Two mains breakers sit behind a panel in the side bay of a bench machine, and the panel's opening, 88 wide and 92 high, bares their 230 V clamps; a cover must close it so that the operator reaches only the breakers' fronts and needs a tool to get further. Measured from the opening's middle, the fronts together are 71.2 wide and 45 high and stand 9.5 mm out of the panel's face, and the panel has M3 threads 52 above and 52 below; the bay leaves 80 to each side and 65 above, but a door catch hangs in one upper corner, from 52 sideways and 52 up, with ears and their screw heads from 44 sideways and 60 up. The bay is at 15 to 35 °C and gets wiped with alcohol and water, and 40 covers are needed a year.

This cover has to keep fingers off 230 V clamps and leave the breakers' fronts free. I rout it from flat PVC sheet, which insulates, is hard to ignite and stands the wiping; 40 a year would not pay for a mould.

- **Window:** 73 x 46 leaves 0.9 beside the fronts and 0.5 above and below them, far too little for a finger. Its corners have a radius of 1.5, routed with a 3 mm cutter, which leaves 0.3 at the fronts' square corners. The outline's radius of 2.5 would cut 0.06 into them, and the cover would jam there.
- **Thickness:** 3 mm. The fronts still stand 6.5 out of the cover, so they can be switched with it on.
- **Outline:** 100 x 116 laps the opening by 6 at each side and by 12 at top and bottom, where the screws need the room, and stays 2 beside the door catch.
- **Holes:** two of 3.4 for M3 screws, 104 apart. Two screws are enough for a plate that carries no load, and they make the cover a matter for a tool.

CAD program (OpenSCAD, mm):

```openscad
// Breaker cover.

$fn = 96;
eps = 0.01;

CLEARANCE = 3.4;  // hole for an M3 button screw

CORNER_R = 2.5;  // corners of the outline
WINDOW_R = 1.5;  // corners of the window, which clear the fronts' square ones
BREAKER_WINDOW = [73, 46];
BREAKER_COVER = [100, 116];
BREAKER_COVER_T = 3;
BREAKER_COVER_BOLT_PITCH = 104;

module rectangle_rounded(size, r) {
    offset(r = r)
        square([size.x - 2 * r, size.y - 2 * r], center = true);
}

module clearance_holes() {
    for (y = [-0.5, 0.5] * BREAKER_COVER_BOLT_PITCH)
        translate([0, y, -eps])
            cylinder(d = CLEARANCE, h = BREAKER_COVER_T + 2 * eps);
}

module cover() {
    difference() {
        linear_extrude(BREAKER_COVER_T)
            difference() {
                rectangle_rounded(BREAKER_COVER, CORNER_R);
                rectangle_rounded(BREAKER_WINDOW, WINDOW_R);
            }
        clearance_holes();
    }
}

cover();
```
